Two motor drives and an inertial sensor of an indoor tow vehicle need a common base that can be wired on the bench and lowered in as a unit. Positions are x, y in mm from the middle of the mounting area, x toward the tail. Four standoffs 10 mm high, with M5 threads, stand at (-48, ±159) and (48, ±100). Each drive weighs 480 g, is centred at (-3, ±84) and takes four M4 screws on a 50 × 128 pattern, the longer side along y. The 20 g sensor takes two M3 screws at (7, 0) and (39, 0). Cables rise through openings that begin at x = -65, and side walls stand at y = ±215. Above the mounting area a rail runs along each wall, with its inner edge at y = ±177, and the unit has to come down between the two. The load is this weight, shaken by floor joints. The run is 200 a year.

The devices weigh about 1 kg together, so the plate is sized by its threads. At 4 mm it gives M4 more than five turns and M3 eight. All ten device screws then go in from above without nuts, which nobody could reach in the 10 mm gap once the plate is in.

I cut it from galvanised sheet. It needs no coating afterwards, and no paint has to be masked from threads or from the drives' feet, through which they shed heat.

The outline is 114 × 348 mm with 5 mm corners. It covers all the screw patterns, stops 8 mm short of the cable openings and passes between the rails with 3 mm to spare on each side. The standoff holes are 5.5 mm for M5, enough play for the screws to find all four threads. It stays flat: bent edges would add a process and stand in the way of plugs, and such a light load does not need them.

The model, in build123d:

```python
"""Power plate.

x is measured from the vehicle's nose: the middle of the mounting area lies at x = 485, y = 0. The underside is z = 0.
"""

from build123d import *

SIDES = (-1, 1)  # left, right
UP = (0, 0, 1)
AFT = (1, 0, 0)


def facing(origin, z, x=None):
    """A place whose z axis points along z."""
    return Plane(origin=origin, x_dir=x, z_dir=z).location


def corners_of(dx, dy, x=0, y=0):
    return [(x + i * dx / 2, y + j * dy / 2) for j in SIDES for i in SIDES]


def level(points, z=0, way=UP):
    """Places at height z that look up or down."""
    return [facing((x, y, z), way, AFT) for x, y in points]


PASS = {3: 3.4, 4: 4.5, 5: 5.5, 6: 6.6, 8: 9, 10: 11, 12: 13.5}
AXLE_X = 508
POWER_PLATE, POWER_X = (114, 348, 4), 485
POWER_POSTS = [(POWER_X + dx, s * y) for dx, y in ((-48, 159), (48, 100)) for s in SIDES]
SERVO_AT = [(482, s * 84) for s in SIDES]
SERVO_SCREWS = corners_of(50, 128)
IMU_X = AXLE_X
IMU_SCREWS = [(-16, 0), (16, 0)]


def holes(d, depth, places, above=0):
    """Holes that go down from places."""
    with Locations(*[p * Pos(0, 0, (above - depth) / 2) for p in places]):
        Cylinder(d / 2, depth + above, mode=Mode.SUBTRACT)


def rounded(w, h, r, x=0, y=0, plane=Plane.XY):
    with BuildSketch() as shape:
        with Locations((x, y)):
            RectangleRounded(w, h, r)
    return plane * shape.sketch


def slab(sketch, z0, z1, mode=Mode.ADD, way=UP):
    """The sketch, drawn out from z0 to z1 along way."""
    extrude(Pos(Vector(way) * z0) * sketch, amount=z1 - z0, dir=way, mode=mode)


def shifted(points, x, y=0):
    return [(x + u, y + v) for u, v in points]


l, w, t = POWER_PLATE
with BuildPart() as plate:
    slab(rounded(l, w, 5, POWER_X), 0, t)
    holes(PASS[5], t, level(POWER_POSTS, t))
    holes(4, t, level([p for at in SERVO_AT for p in shifted(SERVO_SCREWS, *at)], t))
    holes(3, t, level(shifted(IMU_SCREWS, IMU_X), t))

result = plate.part
```
